Hot refrigerant gas enters a small condenser through this upright tube, is shared among flat aluminium tubes and comes back to it as liquid. Design for 25 bar. The yearly need is 3,000.

Heights are from the middle of its length. Sixteen flat tubes, 16 wide and 1.4 thick with round edges, enter from one side at 9.3 pitch, centred on height 0. Their ends stop 3 short of the header's axis. The gas must go out through the upper ten and return through the lower six.

Two side plates, between 78.3 and 80.4 above and below the middle, have 20.1 mm holes that the header passes through. The gas arrives through a block with a 20.1 mm saddle and a 5.1 mm bore, at height 55.8, square to the flat tubes. Discs 4 thick close both ends at heights ±82, and a third divides the two passes. The discs must be placed from outside and must not be pushed out by the pressure.

The side plates ask for a 20 mm tube. With a 1.2 wall its bore is 17.6, and 3 from the axis it is still 16.5 wide, enough for the flat tubes' ends. I saw aluminium 3003 tube to 176, mill the slots and braze the condenser in a furnace.

The tube slots are 16.1 x 1.5, which leaves 0.05 a side for the filler. Between them the hoop stress at 25 bar is 2.5 x 17.6 / (2 x 1.2) x 9.3 / 7.8 = 22 MPa. Brazing softens 3003 to a yield of about 40 MPa.

Three cross slots, 4.1 high, are cut halfway through from the side opposite the flat tubes. The discs slide in there, and the slots' edges keep them in place for the furnace. The pressure pushes on each end disc with 2.5 x π / 4 x 17.6² = 608 N, and the braze must hold it. On the uncut half of the bore alone the joint has π / 2 x 17.6 x 4 = 111 mm², so it bears 5.5 MPa in shear. The edges would not do without it: the 3.95 mm of wall beyond an end slot would bear 608 / (2 x 1.2 x 3.95) = 64 MPa in shear, and brazed 3003 yields at about 23. The dividing slot is at height -18.6, midway between two tubes, with ten above and six below. The 5.1 mm gas hole goes through one wall only.

The part in build123d (millimetres):

```python
"""Inlet header."""

from build123d import *

HEADER_D = 20
HEADER_WALL = 1.2
HEADER_L = 176
TUBES = 16
TUBE_PITCH = 9.3
TUBE_W = 16
TUBE_T = 1.4
TUBE_Z = [(k - (TUBES - 1) / 2) * TUBE_PITCH for k in range(TUBES)]
DISC_T = 4
DISC_Z = 82
INLET_Z, BAFFLE_Z = 6 * TUBE_PITCH, -2 * TUBE_PITCH  # ten tubes out, six back
PLAY = 0.1  # in every brazed socket
SMALL = (5, 0.4, 10)
LEFT = (-1, 0, 0)
BACK = (0, 1, 0)


def seat(x, y, z, facing):
    """The place of a fastener or unit that stands on a face."""
    return Plane((x, y, z), x_dir=BACK if facing[0] else LEFT, z_dir=facing).location


def pierce(seats, d, depth=8):
    with Locations(*seats):
        Cylinder(d / 2, depth, mode=Mode.SUBTRACT)


def make_header(discs=(-DISC_Z, DISC_Z)):
    """The tubes' slots open toward +x; the discs sit in cross slots on the other side."""
    with BuildPart() as header:
        Cylinder(HEADER_D / 2, HEADER_L)
        Hole(HEADER_D / 2 - HEADER_WALL)
        with BuildSketch(Plane.YZ), Locations(*[(0, z) for z in TUBE_Z]):
            SlotOverall(TUBE_W + PLAY, TUBE_T + PLAY)
        extrude(amount=HEADER_D, mode=Mode.SUBTRACT)
        with Locations(*[(-HEADER_D, 0, z) for z in discs]):
            Box(2 * HEADER_D, 2 * HEADER_D, DISC_T + PLAY, mode=Mode.SUBTRACT)
    return header.part


with BuildPart() as header:
    add(make_header((-DISC_Z, BAFFLE_Z, DISC_Z)))
    pierce([seat(0, HEADER_D / 2, INLET_Z, BACK)], SMALL[0] + PLAY)

result = header.part
```
